- Job: brings the drive to the last pinion of a servo's gear train and turns with it.
- Datum: the pinion's axis, and the shoulder on which the wheel rests.
- Seat on the pinion: round, hardened and ground, 5.02 mm across (±0.0025 mm) and 2.4 mm long above the shoulder, the last 0.3 mm of it a tapered lead-in, with a 2.03 mm bore inside.
- Driven by a hardened pinion of 10 teeth, module 0.4, 20°, shift +0.4, at 9 mm; the ratio is 3.5:1. Its full teeth end 2.25 mm above the shoulder.
- Neighbour: a shaft 7.5 mm across, 11.25 mm away.
- Stall torque 0.47 N m, both ways, at up to 230 rpm, greased. The seat must not slip in a crash at four times that.
- Teeth true to the hole within 0.03 mm.
- Quantity: 20,000 a year.

The teeth see 0.47 N m / 7 mm = 67 N, or about 250 MPa of bending, against a hardened pinion. So the wheel is 42CrMo4 as well, turned, hobbed and hardened through to 48 HRC. It has 35 teeth and a shift of -0.4, which keeps the 9 mm centres; its 14.48 mm tips pass the neighbouring shaft with 0.26 mm to spare.

Hardening distorts the hole. A round hole can be ground true afterwards, chucked on the teeth, while a toothed one can't. I therefore grind it to 5.00 mm, ±0.004 mm, and rely on the press.

With 0.02 mm of interference the pressure is about 300 MPa. On 31 mm², at a friction of 0.12 and a radius of 2.5 mm, it holds 2.8 N m, and about 1.9 N m at the loose end of the tolerances. That is four times stall.

The 2.4 mm face fills the seat. Small countersinks on both faces lead the pinion in.

CAD program (FreeCAD, mm):

```python
"""Third wheel."""

import FreeCAD as App
import Part
from FreeCAD import Vector
from math import acos, cos, pi, radians, sin, tan


class Gear:
    def __init__(self, module, teeth, shift, backlash, angle=20):
        self.module = module
        self.teeth = teeth
        self.shift = shift
        self.backlash = backlash
        self.angle = angle


MOUTH = 0.2
ROOT_FILLET = 0.35  # modules
WHEEL_3 = Gear(0.4, 35, -0.4, 0.025)
WHEEL_3_FACE = 2.4
STUB_3 = 5
SINK_ANGLE = 120


def polar(r, angle):
    return Vector(r * cos(angle), r * sin(angle), 0)


def tip_d(gear):
    return gear.module * (gear.teeth + 2 + 2 * gear.shift)


def root_d(gear):
    return gear.module * (gear.teeth - 2.5 + 2 * gear.shift)


def half_tooth(gear, r):
    """Half the angle that a tooth spans at radius r."""
    pitch_r, angle = gear.module * gear.teeth / 2, radians(gear.angle)
    thick = gear.module * (pi / 2 + 2 * gear.shift * tan(angle)) - gear.backlash
    roll = acos(min(1, pitch_r * cos(angle) / r))
    return thick / (2 * pitch_r) + tan(angle) - angle - (tan(roll) - roll)


def tooth_arcs(gear, tip, root, hollow=0):
    """Three points on each flank, tip and root of an involute outline; the first tooth lies on +X. The roots are rounded over the height hollow."""
    step = 2 * pi / gear.teeth
    radii = [root / 2 + hollow, (root / 2 + hollow + tip / 2) / 2, tip / 2]
    arcs = []
    for k in range(gear.teeth):
        rise = [polar(r, k * step - half_tooth(gear, r)) for r in radii]
        fall = [polar(r, k * step + half_tooth(gear, r)) for r in reversed(radii)]
        onward = polar(radii[0], (k + 1) * step - half_tooth(gear, radii[0]))
        arcs += [rise, [rise[-1], polar(tip / 2, k * step), fall[0]], fall, [fall[-1], polar(root / 2, (k + 0.5) * step), onward]]
    return arcs


def toothed(gear, tip, root, hollow=0):
    return Part.Face(Part.Wire([Part.Arc(*arc).toShape() for arc in tooth_arcs(gear, tip, root, hollow)]))


def sink_depth(stub_d):
    """To the point of the countersink that leads a pinion's stub into its wheel."""
    return (stub_d / 2 + MOUTH) / tan(radians(SINK_ANGLE / 2))


gear = WHEEL_3
face = WHEEL_3_FACE
stub_d = STUB_3

# The blank's seam lies in a tooth gap
blank = Part.makeCylinder(tip_d(gear) / 2, face)
blank.rotate(Vector(0, 0, 0), Vector(0, 0, 1), 180 / gear.teeth)
teeth = toothed(gear, tip_d(gear) + 0.03, root_d(gear), hollow=ROOT_FILLET * gear.module).extrude(Vector(0, 0, face))
wheel = blank.common(teeth)

wheel = wheel.cut(Part.makeCylinder(stub_d / 2, face + 2, Vector(0, 0, -1)))
depth = sink_depth(stub_d)
wheel = wheel.cut(Part.makeCone(stub_d / 2 + MOUTH, 0, depth))
wheel = wheel.cut(Part.makeCone(0, stub_d / 2 + MOUTH, depth, Vector(0, 0, face - depth)))

result = wheel
Part.show(result)
```
